In the tail of a radio-controlled carrier the control units need a shelf above the power electronics. One per machine, 100 a year. Measure from the shelf's centre, x forward, y left.

It rests on two ledges, 22 wide and 210 long, with M6 threads at (±80, ±166); walls stand at y ±177. On it go, with M5 screws:
- controller and receiver at (-35, ±78), holes 60 x 128 apart
- safety relay at (58, -4) and (58, 104)
- tilt sensor at (30, 136) and (86, 136)
- relay case at (58, -149) and (58, -21)

Two M6 posts at (-88, ±122) hold up the bay's lid. The units weigh under 2 kg together. Cables pass the front and rear edges. The bay can be damp, and the machine shakes. Mechanics lift the shelf out complete.

With so little weight, the screws decide the plate, not the load. I take flat 5 mm S235: an M5 thread gets six turns in it, so every unit screws down from above and no nuts are needed where nobody can reach.

The plate is 210 x 352 mm. That matches the ledges' length, leaves 1 mm to each wall, and keeps both ends open for cables. The corners have an 8 mm radius.

Holes for the ledge screws and posts are 6.6 mm, which gives the M6 screws some play when the welded ledges are slightly out. With the four ledge screws removed, and the lid and plugs off, the shelf lifts out with its units in place.

It is laser-cut, tapped and zinc plated. Plating protects the edges from damp and hardly fills the threads, as paint would.

CAD program (CadQuery, mm):

```python
"""Control tray. The shelf's centre is at x = -450, y = 0, and its underside is z = 0."""

import cadquery as cq

CLEAR = {3: 3.4, 4: 4.5, 5: 5.5, 6: 6.6, 8: 9, 10: 11, 12: 13.5, 20: 22}  # ISO 273 clearance holes
TUNNEL_Y = 177
LID_POSTS = ((-538, -122), (-538, 122))
LEDGE_SCREWS = 160
LEDGE = (210, 22)
TRAY_X, TRAY_T, TRAY_SCREWS = -450, 5, (LEDGE_SCREWS, 2 * TUNNEL_Y - LEDGE[1])
CONTROLLER_AT = (-485, -78)
RECEIVER_AT = (-485, 78)
BOX_SCREWS = (60, 128)
SAFETY_AT, SAFETY_SCREWS = (-392, 50), (1, 108)
TILT_AT = (-392, 136)
TILT_SCREWS = (56, 1)
CASE_AT = (-392, -85)
CASE_SCREWS = (1, 128)


def grid(centre, span):
    """The corners of a pattern of screws; a span of 1 gives a single row."""
    return [(centre[0] + u, centre[1] + v) for u in ((0,) if span[0] == 1 else (-span[0] / 2, span[0] / 2))
            for v in ((0,) if span[1] == 1 else (-span[1] / 2, span[1] / 2))]


CONTROL_SCREWS = [*grid(CONTROLLER_AT, BOX_SCREWS), *grid(RECEIVER_AT, BOX_SCREWS), *grid(SAFETY_AT, SAFETY_SCREWS), *grid(TILT_AT, TILT_SCREWS), *grid(CASE_AT, CASE_SCREWS)]

tray = (
    cq.Workplane("XY")
    .moveTo(TRAY_X, 0)
    .rect(LEDGE[0], 2 * TUNNEL_Y - 2)
    .extrude(TRAY_T)
    .edges("|Z")
    .fillet(8)
    .copyWorkplane(cq.Workplane("XY", origin=(0, 0, TRAY_T)))
    .pushPoints([*grid((TRAY_X, 0), TRAY_SCREWS), *LID_POSTS])
    .hole(CLEAR[6])
    .pushPoints(CONTROL_SCREWS)
    .hole(5)
)

result = tray
```
